On top of the robot's mast, a lidar and, above it, a satellite antenna share one support. That support is your part. Measure from the mast's axis, y backward.

Below is the mast's neck, 72 across, with a 32 mm opening in its top. Three M4 screws come up through it on a 44 mm circle, at 60, 180 and 300°, and end in the lidar's threads. The lidar is 92 across and sits directly on your part.

The antenna stands on three posts, 8 mm across with M4 threads in their ends, at (±50, 18) and (0, 53). Antenna, posts and their upper plate weigh 0.5 kg, centred about 120 mm up. Running shakes them with 3 g. Outdoor use; 20 a year.

The part only has to be flat and hold two hole patterns, so it is a disc laser-cut from 5052 sheet and tumbled to take off the burr. Nothing is bent or threaded: every screw passes through into a neighbour.

The posts set the size. They stand 53 mm out, 3 mm clear of the lidar. A 120 mm disc gives each post a full seat with about 3 mm to spare at the edge.

Thickness comes from the overhang between neck and posts. Shaking gives 0.5 × 9.81 × 3 × 0.12 = 1.8 N m. If one post's seat took it all over a 30 mm strip, 5 mm of sheet would see 6 × 1,800 / (30 × 5²) = 14 MPa, which is little for 5052.

All six screw holes are 4.5 mm. The middle opening repeats the neck's 32 mm and leaves 3.7 mm beside the lidar's screws.

The model, in FreeCAD:

```python
"""Lidar plate."""

import math

import FreeCAD as App
import Part
from FreeCAD import Vector

CLEAR = {2: 2.4, 2.5: 2.9, 3: 3.4, 4: 4.5, 5: 5.5, 6: 6.6}
NECK_HOLE = 32  # through neck and plate, under the lidar
LIDAR_PLATE = (120, 5)
LIDAR_SCREWS = 44
POSTS = [(-50, 18), (50, 18), (0, 53)]


def polar(radius, angle):
    return radius * math.cos(math.radians(angle)), radius * math.sin(math.radians(angle))


def ring(circle, count):
    """Places round a circle, at even angles that straddle the x axis."""
    return [polar(circle / 2, (k + 0.5) * 360 / count) for k in range(count)]


plate = Part.makeCylinder(LIDAR_PLATE[0] / 2, LIDAR_PLATE[1])
holes = [Part.makeCylinder(NECK_HOLE / 2, LIDAR_PLATE[1] + 2, Vector(0, 0, -1))]
for x, y in POSTS + ring(LIDAR_SCREWS, 3):
    holes.append(Part.makeCylinder(CLEAR[4] / 2, LIDAR_PLATE[1] + 2, Vector(x, y, -1)))

result = plate.cut(holes)
Part.show(result)
```
